- What it does: stops the carriage of a linear stage softly at the end of travel. Two share each stop.
- Datum: the flat metal face it stands on, which has an M3 thread.
- The carriage must first touch it 7 mm from that face.
- Metal parts beside it meet after a further 3.4 mm. The buffer must take the load before that.
- Load: 1,450 N on a pair, from a motor stalled at peak torque with the payload's weight added.
- The face that meets it ends 4.1 mm from the buffer's middle on one side, so it doesn't cover the whole tip.
- Room: at one stop, a plate with a round notch 15 mm in diameter walls in about a third of the buffer, opposite that side. The plate's top is 3.6 mm above the datum. In the notch, a bearing's ring stands 0.6 mm above the datum and comes to 6.5 mm from the buffer's middle. All else is open to 10 mm from the buffer's middle.
- It may be touched by grease, at 10 to 40 °C.
- 6,000 a year.

Grease rules out natural rubber, so this is NBR, moulded in a two-part tool that 6,000 pieces a year justify.

Each buffer carries 725 N and may give less than 3.4 mm. A 90 Shore A compound in this shape has an estimated stiffness of 240 N/mm, which means 3.0 mm of squash; this has to be tested. The estimate counts only the six sevenths of the rubber ring that the carriage covers: 20.8 N/mm² × 94 mm² / 7 mm is 280 N/mm for the whole ring, and 240 for that share. The test must press with a face that ends in the same place, as a full plate would make the buffer seem a sixth stiffer.

The body is 7 mm high and tapers from 13 mm at the foot to 12 mm at the tip, so it leaves the mould easily. At the foot it has 1 mm of room to the notch, and none to the bearing's ring, which it just touches. Squashed to 4 mm high, its 685 mm³ of rubber swells to between 15 and 16 mm across, so it presses on the notch, which stiffens it a little, and bulges towards the open side.

An M3 button screw holds it through the middle. The screw bears on rubber, which soon lets its tension go, so it needs medium threadlocker. The head sits in a 6 mm recess on a 1.5 mm floor. Its top is then 3.15 mm above the metal face, so the carriage would need 3.85 mm of squash to reach it.

CAD program (CadQuery, mm):

```python
"""Buffer."""

import cadquery as cq

CLEAR = {3: 3.4, 4: 4.5, 5: 5.5}
buffer_d, buffer_tip_d, buffer_len, buffer_r = 13, 12, 7, 0.8
buffer_floor, buffer_recess = 1.5, 6  # under and round the screw's button head

buffer = (
    cq.Workplane("XZ")
    .polyline([(0, 0), (buffer_d / 2, 0), (buffer_tip_d / 2, buffer_len), (0, buffer_len)])
    .close()
    .revolve(360, (0, 0), (0, 1))
    .faces(">Z")
    .edges()
    .fillet(buffer_r)
    .faces(">Z")
    .workplane(origin=(0, 0, buffer_len))
    .cboreHole(CLEAR[3], buffer_recess, buffer_len - buffer_floor)
)

result = buffer
```
